The tow tractor's rear frame needs an upright that takes the hitch and carries the mast. Measure x rearward from the nose, y from the centre line, z from the floor.

- Below: the axle housing, flat at z 193 as far as x 1,250, then falling at 45°.
- Ahead: a flat wall at x 1,180, with a window between y ±82 up to z 342. A cross beam fills x 1,180 to 1,230, z 720 to 760.
- Above: the mast's shelf, underside at z 750.
- Beside: cover panels at x 1,230 that end at y ±66.
- Behind: the hitch plate, on x 1,300, with four M16 bolts at y ±36, z 232 and 480.
- Inside: two backing plates, 104 wide, 44 high and 20 thick, welded to the upright's back at z 232 and 480. They are tapped for the hitch bolts, as no nut can be reached behind the wall at z 480.

The hitch pulls rearward with 2,400 N at z 290 or 345. Three cables to the mast must pass up inside. Everything near it is welded steel. We build 150 a year.

The upright has to be stiff fore and aft, hollow for the cables and flat at the back for the hitch. A channel of 6 mm S235, laser cut and folded twice, does all three. It is 132 wide and 120 deep, so its flanges meet the wall above the window and its flanks meet the cover panels.

The flanges are cut to the housing's top and slope and welded there. The back ends at z 157, just clear of the slope, so the flanges alone carry the foot. The worst pull gives 2,400 × (345 − 193) = 365 N m. Two flanges of 6 × 106 have 22,500 mm³, so the stress is 16 MPa.

At the top the flanges are notched 50 × 30 round the cross beam, and the edge at z 750 carries the shelf. Four 17.5 holes take the hitch bolts.

The part in CadQuery (millimetres):

```python
"""Spine."""

import cadquery as cq

CLEAR = {3: 3.4, 4: 4.5, 5: 5.5, 6: 6.6, 8: 9, 10: 11, 16: 17.5}  # ISO 273 medium
BEND_R = {2: 2, 3: 3, 4: 4, 5: 5, 6: 8, 8: 10}  # inside radius for each thickness of sheet


def grid(us, vs):
    return [(u, v) for u in us for v in vs]


def both(size, middle=0):
    return (middle - size, middle + size)


HALF = 430
BASE_Z, BASE_T = 50, 10
BASE_TOP = BASE_Z + BASE_T
ARCH_T = 6
ARCH_TOP = 193
ARCH_LINE = [(1100, BASE_TOP), (1100, 132), (1160, ARCH_TOP), (1250, ARCH_TOP), (1312, 131), (1312, BASE_TOP)]
REAR_WALL_X = 1180
BEAM_W = 50
BEAM_H = 40
BEAM_TOP = 760
SHELF_T = 10
SPINE_X, SPINE_HALF, SPINE_T = 1300, 66, 6
HITCH_BOLTS = grid(both(36), (232, 480))


def block(x0, x1, y0, y1, z0, z1):
    return cq.Workplane("XY", origin=(x0, y0, z0)).box(x1 - x0, y1 - y0, z1 - z0, centered=False)


(x0, z0), (x1, z1), foot = *ARCH_LINE[3:5], 157
top = BEAM_TOP - SHELF_T

inside = (
    block(REAR_WALL_X, SPINE_X - SPINE_T, *both(SPINE_HALF - SPINE_T), foot, top)
    .edges("|Z and >X")
    .fillet(BEND_R[SPINE_T])
)
spine = (
    block(REAR_WALL_X, SPINE_X, *both(SPINE_HALF), foot, top)
    .edges("|Z and >X")
    .fillet(BEND_R[SPINE_T] + SPINE_T)
    .cut(inside)
)

# it sits on the axle housing's top and slope
housing = (
    cq.Workplane("XZ")
    .polyline([(REAR_WALL_X, z0), (x0, z0), (x1, z1), (REAR_WALL_X, z1)])
    .close()
    .extrude(HALF, both=True)
    .faces(">Z")
    .edges(">X")
    .fillet(BEND_R[ARCH_T] + ARCH_T)
)
beam = block(0, REAR_WALL_X + BEAM_W, *both(HALF), BEAM_TOP - BEAM_H, BEAM_TOP)
bolts = (
    cq.Workplane("YZ", origin=(SPINE_X, 0, 0))
    .pushPoints(HITCH_BOLTS)
    .circle(CLEAR[16] / 2)
    .extrude(-SPINE_T)
)

result = spine.cut(housing).cut(beam).cut(bolts)
```
